Needed: an edging for a cable slot in a robot's arm cover, 120 a year.

A corrugated hose, 34.5 across, swings through a slot in the cover's flank. The cover is 3 mm formed ABS. Seen from the side, this stretch of slot is 88 long and 60.4 deep. It is open on one long side, where the other half of the cover meets it, and at its upper end, where the cover steps and the slot runs on 14 shallower, with another edging. The flank is curved: at the slot's lower end it lies about 9 further into the arm at the bottom than at the open side.

- Cover the raw edges along the slot's bottom and at its closed lower end.
- Carry a strip brush along the bottom: back 7 wide and 1.5 thick, 80 long, 56 high with its back.
- Leave at least 80 x 55 clear for hose and brush.
- Stay clear of the second half of the cover, which is lifted off for service.
- Dark, so that the slot reads as a shadow. The only load is the hose stroking the bristles.

Two edges need covering, so the piece is a plain L: a sill along the bottom and a post at the closed end. With a gap of 0.15 along the bottom and at both ends, it measures 87.7 by 60.3. The step at the upper end gets no leg, and 10 mm of its cut edge stays bare beside the hose, so I ask the cover's designer to round both corners of that edge by 1 mm.

The sill is 3.85 thick and the post 5.85. That leaves 82 x 56.4 open, which takes the brush, 80 long and 56 high with its back. Both legs are 14 wide. For the brush's 7 mm back 11 would do, but the flank curves away into the arm: at the lower end the cover's edge along the bottom, 3.9 wide where it is cut aslant, lies about 9.5 to 13.4 in from the edging's outer face. A sill 11 wide would cover and bond only about 1.5 of it; at 14 it covers the whole edge, with 0.6 to spare. The post is as wide, which keeps the L plain and gives the cover's edge a broad face to bond to. The post stops level with the trimmed edge of its own half of the cover, so the other half lifts away freely.

I print it in black ABS, which glues to the cover and needs no paint. It lies on its side and is printed solid: the L is then drawn in every layer, the corner has no layer joint across it, and no support is needed.

CAD program (CadQuery, mm):

```python
"""Tail gate. The sill and the end post of the slot's rear part.

Drawn at its place in the arm, with the origin on the shoulder's axis: z runs up the slot, whose bottom lies toward +Y and whose open side toward -Y.
"""

import cadquery as cq

SEAM_GAP = 0.6  # each side of a seam
UPPER_SEAM = -188
GLUE_GAP = 0.15
GATE_SILL = 4
GATE_POST = 6
GATE_W = 14  # reaches past the cover's edge at the lower end, where the flank curves away into the arm
GATE_Z = 714
TAIL_GATE_X, TAIL_GATE_Y, TAIL_GATE_Z = -97, -127, 626

gate = (
    cq.Workplane("YZ", origin=(TAIL_GATE_X, 0, 0))
    .polyline([
        (UPPER_SEAM + SEAM_GAP, TAIL_GATE_Z + GLUE_GAP),
        (TAIL_GATE_Y - GLUE_GAP, TAIL_GATE_Z + GLUE_GAP),
        (TAIL_GATE_Y - GLUE_GAP, GATE_Z - GLUE_GAP),
        (TAIL_GATE_Y - GATE_SILL, GATE_Z - GLUE_GAP),
        (TAIL_GATE_Y - GATE_SILL, TAIL_GATE_Z + GATE_POST),
        (UPPER_SEAM + SEAM_GAP, TAIL_GATE_Z + GATE_POST),
    ])
    .close()
    .extrude(GATE_W)
    .edges("|X")
    .edges(cq.selectors.NearestToPointSelector(
        (TAIL_GATE_X + GATE_W / 2, TAIL_GATE_Y - GATE_SILL, TAIL_GATE_Z + GATE_POST)))
    .fillet(1)
)

result = gate
```
